- Job: the pivot of an indicator flag in a circuit breaker. Two flags, one inside each side plate of the mechanism, use the same part.
- Distances count inward from the side plate's inner face. The plate is 3 mm thick, with a 5 mm hole for this part.
- The flag's plastic hub has a 6.15 mm bore from 4.5 to 8.5 mm. On the plate's side the hub begins at 1 mm, with a recess 9.6 mm wide down to the bore.
- The flag goes on from the inside, must stay on, and may float about 0.6 mm along the pivot.
- It swings 20° at each operation, 8,000 times. The load is little more than the flag's weight.
- Dry indoor switch room.
- 40,000 a year.

The flag needs a smooth journal that stands square on a plate only 3 mm thick. A headed stud with a collar does this in one piece. It is cold headed from 16MnCr5, case-hardened, ground on the journal and zinc plated.

The 5 mm tail passes through the plate and is riveted to a head 7 across and 0.8 high, so the tail has to stay soft. The 9 mm collar seats on the plate's inner face and keeps the stud upright. It is 4.1 long and reaches into the hub's 9.6 mm recess, ending 0.4 short of the recess's floor. The 0.5 mm radius at the collar's shoulder stops the bore's edge about 0.2 before the collar would.

The journal is 5.94 in the 6.15 bore, so a moulded hub turns freely. Beyond the hub, a groove 4 in diameter and 0.75 wide takes a retaining clip. Clip and collar leave 4.6 for a bearing 4 long. Less that 0.2, the flag floats about 0.4, within the 0.6 allowed.

The model, in CadQuery:

```python
"""Pivot stud, drawn with its tail riveted. z counts outward from the mechanism's middle; the side plate's inner face is at 45.5."""

import cadquery as cq

RUN = 0.06  # a running pin is so much under its nominal size
ROOT, ROOT_PLAY = 0.5, 0.4  # radius at the shoulders of hardened pieces, and the side play that clears it
INSIDE, OUTSIDE = 45.5, 48.5  # faces of the side plates
JOURNAL_D = 5
STUD_HEAD = 0.8
PAWL_X, PAWL_T = 37, 4
STUD_COLLAR = PAWL_X + PAWL_T + ROOT_PLAY
STUD_D = 6

collar = 9
edge = 0.3
start = PAWL_X - 2.2
end = OUTSIDE + STUD_HEAD
pin = (STUD_D - RUN) / 2
groove = PAWL_X - 0.9

stud = (
    cq.Workplane("XZ")
    .moveTo(0, start)
    .lineTo(pin - edge, start)
    .lineTo(pin, start + edge)
    .lineTo(pin, groove)
    .lineTo(4 / 2, groove)
    .lineTo(4 / 2, groove + 0.75)
    .lineTo(pin, groove + 0.75)
    .lineTo(pin, STUD_COLLAR - ROOT)
    .tangentArcPoint((pin + ROOT, STUD_COLLAR), relative=False)
    .lineTo(collar / 2, STUD_COLLAR)
    .lineTo(collar / 2, INSIDE)
    .lineTo(JOURNAL_D / 2, INSIDE)
    .lineTo(JOURNAL_D / 2, OUTSIDE)
    .lineTo(7 / 2, OUTSIDE)
    .lineTo(7 / 2, end - edge)
    .lineTo(7 / 2 - edge, end)
    .lineTo(0, end)
    .close()
    .revolve(360, (0, 0), (0, 1))
)

result = stud
```
